- Job: a levelling link that holds a rocker's angle while a robot's lower arm swings 70° forward and 20° back.
- Datum: lower pivot axis, z = 0 at the middle of a fixed eye that is 78 mm across and 58 wide.
- Lower pivot: a 40 mm pin enters from one side and a 40 mm sleeve from the other. The pin's 76 mm head bears at z = +61 on four M4 screws, 65 circle; the sleeve ends at z = −61.
- Upper pivot, 900 mm away: a 30 mm pin with two 32006 bearings (55 outside, 17 wide) at z = 13 to 30 and 36 to 53, and a 40 × 55 × 7 seal. The rocker's face is at z = +2. A 76 mm cap with the same four screws closes the outer end.
- Worst load: 9 kN of compression, at an end stop.
- Dust and splashes; 300 a year.

The lower eye is fixed and takes its pin from both sides, so the rod ends in a fork there. A 62 mm slot leaves 2 mm beside the eye, and each cheek is 30 thick. Ductile iron, sand-cast, gives fork, bar and upper eye in one piece and survives a knock.

The bar runs in the upper eye's plane, 33 mm off the lower one. That offset governs: 9 kN × 33 mm = 297 N m. The section is 66 × 34 with a 20 mm web, about 5,960 mm³ in its weak direction, so bending is 50 MPa and compression adds 6.

The upper eye is bored from both faces. Seats 26 deep leave a 6 mm shoulder between the bearings, and 9 mm in front of the inner one for the seal.

The model, in build123d:

```python
"""Rear rod. The z axis is the lower pivot's axis; the middle of the fixed eye, the brief's z = 0, is at z = 293 here."""

import math
from functools import cache
from typing import NamedTuple
from build123d import *

LOWER_ARM = 900
DRAFT, POCKET_DRAFT = 1.2, 2
STOCK = 3  # on machined faces of castings
LEAD = 0.8  # lead-in chamfers
PLAY = 0.04
TIGHT = 0.03
DRILL_POINT = 140
PITCH = {3: 0.5, 4: 0.7, 5: 0.8, 6: 1, 8: 1.25, 10: 1.5, 12: 1.75, 16: 2}
CENTRE = ((0, 0),)


def circle_of(across, count, start=0.0):
    return tuple(polar(across / 2, start + 360 * k / count) for k in range(count))


def polar(radius, angle):
    return radius * math.cos(math.radians(angle)), radius * math.sin(math.radians(angle))


def about(centre, spots):
    return tuple((centre[0] + u, centre[1] + v) for u, v in spots)


POSTS = (30, 150, 270)
DOWEL, DOWEL_LENGTH = 10, 30
DOWEL_SLOT = (DOWEL + 2, DOWEL + PLAY)  # length, and width within 0.02, for a dowel beside a pilot


class Taper(NamedTuple):
    name: str
    bore: float
    outside: float
    width: float
    cup: float
    race: float  # the cup's smallest radius
    grams: tuple


ROD_BEARING = Taper("taper roller bearing 32006, 30 x 55 x 17", 30, 55, 17, 13, 22, (56, 114))
ROD_SEAL = (40, 55, 7)
EYE, EYE_LENGTH, EYE_GAP = 76, 58, 2
BEARING_IN = 9  # an eye's face to its bearing
BEARING_SEAT = BEARING_IN + ROD_BEARING.width
CAP_SCREWS = circle_of(65, 4)


class Cut(NamedTuple):
    """A milled face, recess or bore that opens toward `way`, `depth` below `level`.
    Spots are the piece's other two coordinates. Size is a diameter, or length and width."""
    name: str
    way: str
    level: float
    spots: tuple
    size: object
    depth: float = 0
    fit: bool = False  # H7, with a lead-in
    over: float = STOCK + 2  # how far metal may stand above the level
    corner: float = 11
    radial: bool = False


class Holes(NamedTuple):
    """Drilled holes. Tapped ones have a pitch; `sink` is the depth of a counterbore."""
    name: str
    way: str
    level: float
    spots: tuple
    d: float
    depth: float
    pitch: float = 0
    blind: bool = False
    counterbore: float = 0
    sink: float = 0
    reamed: bool = False
    further: float = 0  # the core hole runs on so far past the thread
    frame: Location = Location()
    point: float = DRILL_POINT

    core = property(lambda h: round(h.d - h.pitch + 0.001, 1) if h.pitch else round(h.d - 0.2, 1) if h.reamed else h.d)
    run_out = property(lambda h: 0 if h.blind or h.further else 2 * h.pitch + 0.5)
    drilled = property(lambda h: h.depth + (h.further or h.blind * (3 * h.pitch + 2 * h.reamed)))


class Sectors(NamedTuple):
    """A milled seat at each of the angles in POSTS. The cutter's centre swings `half` degrees each way."""
    name: str
    level: float
    centre: tuple
    inner: float
    outer: float
    half: float
    depth: float
    way: str = "+Z"
    radial: bool = True
    corner: float = 10

    middle = property(lambda s: (s.inner + s.outer) / 2)
    spots = property(lambda s: tuple(polar(s.middle, post) for post in POSTS))
    frame = property(lambda s: Pos(*s.centre))


class DowelSlot(NamedTuple):
    """A slot with a lead-in, along a radius of the pilot at `centre`. The pilot centres the mate, and the slot's flanks clock it by its dowel."""
    way: str
    level: float
    centre: tuple
    spots: tuple
    name: str = "dowel slot"
    size: tuple = DOWEL_SLOT
    depth: float = DOWEL_LENGTH / 2 + 1
    radial: bool = True

    frame = property(lambda s: Pos(*s.centre))


def sector(s, gap=0):
    """One seat's outline about its middle, less a gap all round."""
    with BuildSketch() as outline:
        with BuildLine():
            near, far = [CenterArc((-s.middle, 0), radius, -s.half, 2 * s.half, mode=Mode.PRIVATE) for radius in (s.inner + s.corner, s.outer - s.corner)]
            add([near, far])
            Line(near @ 0, far @ 0)
            Line(near @ 1, far @ 1)
        make_face()
    return grown(outline.sketch, s.corner - gap)


def tapped(name, way, level, spots, thread, depth, blind=True, **more):
    return Holes(name, way, level, spots, thread, depth, PITCH[thread], blind, **more)


def places(feature, sunk=0.0):
    """Where each spot of a feature lies in its piece, with z pointing out of the metal."""
    axis, sign = "XYZ".index(feature.way[1]), 1 if feature.way[0] == "+" else -1
    found = []
    for u, v in feature.spots:
        origin, out = [u, v], [0, 0]
        origin.insert(axis, feature.level - sign * sunk)
        out.insert(axis, sign)
        along = (u, v, 0) if getattr(feature, "radial", False) else (0, 1, 0) if axis == 0 else (1, 0, 0)
        found.append(getattr(feature, "frame", Location()) * Plane(tuple(origin), along, tuple(out)).location)
    return found


def revolved(profile, rounds=()):
    """A body about z from (radius, z) corners; rounds: (corner's number, radius)."""
    with BuildPart() as body:
        with BuildSketch(Plane.XZ) as section:
            with BuildLine():
                Polyline(*profile, close=True)
            make_face()
            for corner, radius in rounds:
                fillet(section.vertices().sort_by_distance((*profile[corner], 0))[0], radius)
        revolve(axis=Axis.Z)
    return body.part


def hollow_of(f):
    """The metal that one spot of a feature takes away."""
    if isinstance(f, Holes):
        r, core = f.d / 2, f.core / 2
        wall = [(f.counterbore / 2, STOCK), (f.counterbore / 2, -f.sink), (r, -f.sink)] if f.sink else [(r, STOCK)]
        below = [(core, -f.depth), (core, -f.drilled)] if f.drilled > f.depth else []
        point = f.blind * core / math.tan(math.radians(f.point / 2))
        return revolved([(0, STOCK), *wall, (r, -f.depth), *below, (0, -f.drilled - point)])
    if isinstance(f, Sectors):
        with BuildPart() as seat:
            extrude(sector(f), f.depth, both=True)
        return seat.part
    if isinstance(f, DowelSlot):
        with BuildPart() as slot:
            with BuildSketch(Plane.XY.offset(-LEAD)):
                SlotOverall(*[size + 2 * LEAD for size in f.size])
            extrude(amount=LEAD + STOCK)
            chamfer(slot.edges().group_by(Axis.Z)[0], LEAD)
            extrude(slot.faces().sort_by(Axis.Z)[0], f.depth - LEAD)
        return slot.part
    if isinstance(f.size, tuple):
        with BuildPart() as pocket:
            with BuildSketch(Plane.XY.offset(-f.depth)):
                RectangleRounded(*f.size, f.corner)
            extrude(amount=f.depth + f.over)
        return pocket.part
    r = f.size / 2
    mouth = [(r + LEAD, f.over), (r + LEAD, 0), (r, -LEAD)] if f.fit else [(r, f.over)]
    return revolved([(0, f.over), *mouth, (r, -f.depth), (0, -f.depth)])


def machine(*features):
    """Cuts features from the part that is being built."""
    for feature in features:
        hollow = hollow_of(feature)
        add([hollow.moved(place) for place in places(feature)], mode=Mode.SUBTRACT)


def tapered(outline, z0, z1, draft=DRAFT, edge=0):
    """An outline at z0, drawn to z1 with draft; the edge there is rounded."""
    face = Face(outline.faces()[0].outer_wire())
    with BuildPart() as body:
        extrude(face, abs(z1 - z0), taper=draft)
        if edge:
            fillet(body.faces().sort_by(Axis.Z)[-1].edges(), edge)
    return (body.part if z1 > z0 else body.part.mirror(Plane.XY)).moved(Pos(0, 0, z0))


def drafted(outline, z0, parting, z1, edge=0):
    """An outline at the parting, drawn both ways."""
    with BuildPart() as body:
        add([tapered(outline, parting, z, edge=edge) for z in (z0, z1)])
    return body.part


def blend(boss, radius=3):
    """Adds a boss to the part that is being built, with a fillet at its root."""
    add(boss)
    fillet(edges(Select.NEW), radius)


def window(outline, parting, half):
    """A cast opening, narrowest at the parting."""
    with BuildPart() as body:
        add([tapered(outline, parting + side * half, parting, POCKET_DRAFT) for side in (1, -1)])
    return body.part


def lean(height, draft=DRAFT):
    return abs(height) * math.tan(math.radians(draft))


def barrel(at, across, z0, parting, z1, hole=0, edges=(0, 0)):
    """A round boss with draft from the parting, and its cast hole."""
    r, h = across / 2, hole / 2
    inside = [(h + lean(z1 - parting, POCKET_DRAFT), z1), (h, parting), (h + lean(z0 - parting, POCKET_DRAFT), z0)] if hole else [(0, z1), (0, z0)]
    rounds = [(corner, radius) for corner, radius in zip((0, 2), edges) if radius]
    return revolved([(r - lean(z0 - parting), z0), (r, parting), (r - lean(z1 - parting), z1), *inside], rounds).moved(Pos(*at))


def pad(at, size, corner):
    with BuildSketch() as outline:
        with Locations(at):
            RectangleRounded(*size, corner)
    return outline.sketch


def band(line, width):
    """A strip with round ends along a centre line."""
    return Face(line.offset_2d(width / 2))


def grown(outline, by):
    return Face(outline.faces()[0].outer_wire().offset_2d(by))


def bearing_eye(name, at, w0, w1, across=EYE, bearing=ROD_BEARING, seats=(BEARING_SEAT, BEARING_SEAT)):
    """Both faces of an eye, and two bearing seats with a shoulder between them."""
    half = (w1 - w0 - sum(seats)) / 2 + 1
    return [cut for way, w, seat, inward in (("-Z", w0, seats[0], 1), ("+Z", w1, seats[1], -1)) for cut in (
        Cut(f"{name} face", way, w, (at,), across + 6),
        Cut(f"{name} bearing seat", way, w, (at,), bearing.outside - TIGHT, seat, fit=True),
        Cut(f"{name} shoulder", way, w + inward * seat, (at,), bearing.outside - 5, half))]


def cap_threads(at, w):
    return tapped("cap screws", "+Z", w, about(at, CAP_SCREWS), 4, 10)


ARM_TOP = (0, LOWER_ARM)
ROD_DEPTH = 66
ROD_THICK = 34
FLUTE = 44
FLUTE_DEPTH = 7


def fluted_bar(line, flute_line, middle):
    """A cast bar along a line, with a recessed web on both sides."""
    with BuildPart() as bar:
        add(drafted(band(line, ROD_DEPTH), middle - ROD_THICK / 2, middle, middle + ROD_THICK / 2, 3))
        for way in (1, -1):
            face = middle + way * ROD_THICK / 2
            add(tapered(band(flute_line, FLUTE), face, face - way * FLUTE_DEPTH, 12, 3), mode=Mode.SUBTRACT)
    return bar.part


def cast_eye(at, w, parting):
    return barrel(at, EYE + 2, w - STOCK, parting, w + EYE_LENGTH + STOCK, hole=42)


REAR_PIN_W = 295
TOP_EYE_W = REAR_PIN_W + EYE_GAP
REAR_ROD_W = TOP_EYE_W + EYE_LENGTH / 2
KNUCKLE_W, FORK_W, FORK_TOP, FORK_THROAT = 264, (232, 354), 86, 58
BRACKET_W = KNUCKLE_W + EYE_LENGTH / 2
FORK_AT, FORK_GAP = (FORK_THROAT - 60, BRACKET_W), (120, EYE_LENGTH + 2 * EYE_GAP)
FORK_SLOT = [Cut("fork slot", way, x, (FORK_AT,), FORK_GAP, 43) for way, x in (("+X", 42), ("-X", -42))]
REAR_ROD_CUTS = [*bearing_eye("top eye", ARM_TOP, TOP_EYE_W, TOP_EYE_W + EYE_LENGTH), cap_threads(ARM_TOP, TOP_EYE_W + EYE_LENGTH),
                 Cut("knuckle face", "+Z", FORK_W[1], CENTRE, EYE + 8),
                 Cut("knuckle pin bore", "+Z", FORK_W[1], CENTRE, ROD_SEAL[0], 36, fit=True), cap_threads((0, 0), FORK_W[1]),
                 Cut("knuckle sleeve bore", "-Z", FORK_W[0], CENTRE, ROD_SEAL[0], 36, fit=True)]


def fork_room():
    with BuildPart() as room:
        with BuildSketch(Plane.YZ):
            add(pad((FORK_AT[0] - STOCK, BRACKET_W), (FORK_GAP[0], FORK_GAP[1] - 2 * STOCK), 10))
        extrude(amount=60, both=True)
    return room.part


@cache
def rear_rod_casting():
    with BuildSketch() as fork:
        Circle(EYE / 2 + 3)
        add(pad((0, FORK_TOP / 2), (ROD_DEPTH + 6, FORK_TOP), 12))
        fillet(fork.vertices().filter_by_position(Axis.Y, 10, 30), 10)
    with BuildPart() as rod:
        add(fluted_bar(Wire([Edge.make_line((0, FORK_TOP - 20), ARM_TOP)]), Wire([Edge.make_line((0, FORK_TOP + 36), (0, LOWER_ARM - 76))]), REAR_ROD_W))
        blend(cast_eye(ARM_TOP, TOP_EYE_W, REAR_ROD_W))
        add(window(Face(Wire.make_circle(22)), REAR_ROD_W, 33).moved(Pos(*ARM_TOP)), mode=Mode.SUBTRACT)
        blend(drafted(fork.sketch, FORK_W[0], REAR_ROD_W, FORK_W[1] - 2, 5))
        add(barrel((0, 0), EYE + 2, REAR_ROD_W - 10, REAR_ROD_W, FORK_W[1] + STOCK))
        add(fork_room(), mode=Mode.SUBTRACT)
    return rod.part


with BuildPart() as rod:
    add(rear_rod_casting())
    machine(*FORK_SLOT, *REAR_ROD_CUTS)

result = rod.part
```
